Where a cable bundle enters a robot's upper arm, it has to be tied to the back of the shoulder motor. Please design the block that carries its clip.

Datum: the motor's axis at its back face. The face is 80 mm square, with the corners missing where both distances from the axis exceed 26 mm. A round end cap of 28 mm radius stands 22 mm out of it. Two M4 threads, 9 mm deep, lie 33 mm to one side of the axis and 21 mm either way along that side.

The clip is 12 mm wide and holds a 16 mm bundle 9 mm above its seat. Its M4 screw sits 14 mm beside the bundle. The bundle's middle should pass 47 mm from the axis, 8 mm behind the face, and lean 15° toward the axis as it leaves the motor. It flexes at every stroke; allow 50 N of pull. Dry, inside a cover. 2,000 a year.

Fifty newtons is little for any metal block, so the shape follows the space. A 12 mm square bar of 6061-T6 fits between the end cap and the motor's edge, with 0.5 mm to the cap. Sawn to 52 mm, it is as long as the usable face between the missing corners.

Only the outer side needs shaping. I mill it to a 15° slope over the whole length, so the clip and the bundle lean as the loop does and the cable isn't kinked at the clip's edge. The cut takes 0.5 mm off at the motor end and 3.7 mm at the far end.

Two 4.5 mm holes, 42 mm apart, take M4 x 20 screws, which reach 8 mm into the motor. The clip's M4 thread goes through the block square to the slope, 14 mm off the middle. It passes 7 mm from the nearer screw, which leaves 2.7 mm of metal between the holes. Tumbling takes the edges off.

The part in FreeCAD (millimetres):

```python
"""Clip block. The origin is on the motor's axis at its flange, 82 mm in front of the back face; Z points from the back face to the flange."""

import math
import FreeCAD as App
import Part
from FreeCAD import Vector

MOTOR_FRAME, MOTOR_LENGTH, MOTOR_CAP = 80, 104, 22
BUNDLE = 16
BLOCK_L, BLOCK_T, BLOCK_PITCH, BLOCK_SLOPE = 52, 12, 42, 15  # carries the clip on the motor's back
THREAD_D, PASSING_D = 4, 4.5


def block_bolts():
    """Along the axis, into the back of the large motor."""
    x, z = (MOTOR_FRAME - BLOCK_T) / 2 - 1, MOTOR_CAP - MOTOR_LENGTH - BLOCK_T
    return [Part.makeCylinder(PASSING_D / 2, BLOCK_T + 2, Vector(x, s * BLOCK_PITCH / 2, z - 1)) for s in (1, -1)]


def block_clip():
    """The clip on the block's outer side, which leans toward the axis as it leaves the motor."""
    slope = math.radians(BLOCK_SLOPE)
    way = Vector(math.cos(slope), 0, -math.sin(slope))
    spot = Vector(MOTOR_FRAME / 2 - DROP, -(BUNDLE / 2 + 6), BLOCK_Z)
    return Part.makeCylinder(THREAD_D / 2, BLOCK_T + 2, spot + way, -way)


BLOCK_X, BLOCK_Z = (MOTOR_FRAME - BLOCK_T) / 2 + 0.5, MOTOR_CAP - MOTOR_LENGTH - BLOCK_T / 2
DROP = BLOCK_T / 2 * math.tan(math.radians(BLOCK_SLOPE))


def clip_block_bar():
    inner, outer = BLOCK_X - BLOCK_T / 2, MOTOR_FRAME / 2
    back, front = BLOCK_Z - BLOCK_T / 2, BLOCK_Z + BLOCK_T / 2
    y = -BLOCK_L / 2
    profile = Part.makePolygon([
        Vector(inner, y, back),
        Vector(outer - 2 * DROP, y, back),
        Vector(outer, y, front),
        Vector(inner, y, front),
        Vector(inner, y, back),
    ])
    return Part.Face(profile).extrude(Vector(0, BLOCK_L, 0))


bar = clip_block_bar()
for hole in block_bolts() + [block_clip()]:
    bar = bar.cut(hole)

result = bar
Part.show(result)
```
